The spring balancer of a robot arm is a cast can with a 90 mm opening in its rear wall. Fitters use the opening to jack the piston rod during assembly. Afterwards it needs a lid that keeps swarf and coolant out. We need 120 a year.

The opening is in the middle of a flat cast face, 178 mm in diameter. Two M8 threads lie opposite each other on a 130 mm circle, through 16 mm of wall. The springs never press on this lid. The rod's tail, however, comes to within 5 mm of the cast face from inside, so nothing may reach into the can. Outside there is free room for 30 mm. The lid is removed only for service, by hand.

No force acts here, and nothing may stick inward, so a flat disc does the job, sealed as told below. It is S235, 170 mm in diameter and 6 mm thick, laser cut with its two 9 mm holes.

The diameter keeps the rim 4 mm inside the edge of the cast face and overlaps the opening by 40 mm all round. With only two screws the plate must stay flat by itself, and 6 mm is stiff enough for hand tightening. M8 x 20 screws then reach 14 mm into the 16 mm wall and don't come out inside, where the rod moves.

Both edges are broken 0.3 mm, since the lid is handled, and it is painted like the can. It has no spigot or rim: the screws locate it well enough for a dust lid.

Laid dry, the lid would stop swarf but not coolant: steel on a raw cast face leaves gaps between its two screws, and both threads run through into the can. At each fitting it is therefore set on a fresh bead of soft liquid gasket on the cast face, on a circle of about 110 mm between the opening and the screws, and the screws' threads get some more. The gasket stays soft, so the lid still comes off by hand.

The model, in CadQuery:

```python
"""Balancer cover. It is fitted with soft liquid gasket, under it and on its screws' threads."""

import cadquery as cq

CAN_COVER_D, CAN_COVER_T, CAN_COVER_PCD = 170, 6, 130
CLEARANCE = {4: 4.5, 5: 5.5, 6: 6.6, 8: 9, 10: 11, 12: 13.5, 16: 17.5, 20: 22, 24: 26}
HAND_EDGE = 0.3

cover = (
    cq.Workplane("XY")
    .circle(CAN_COVER_D / 2)
    .extrude(CAN_COVER_T)
    .edges("%CIRCLE")
    .chamfer(HAND_EDGE)
    .faces(">Z")
    .workplane(origin=(0, 0, CAN_COVER_T))
    .polarArray(CAN_COVER_PCD / 2, 0, 360, 2)
    .hole(CLEARANCE[8])
)

result = cover
```
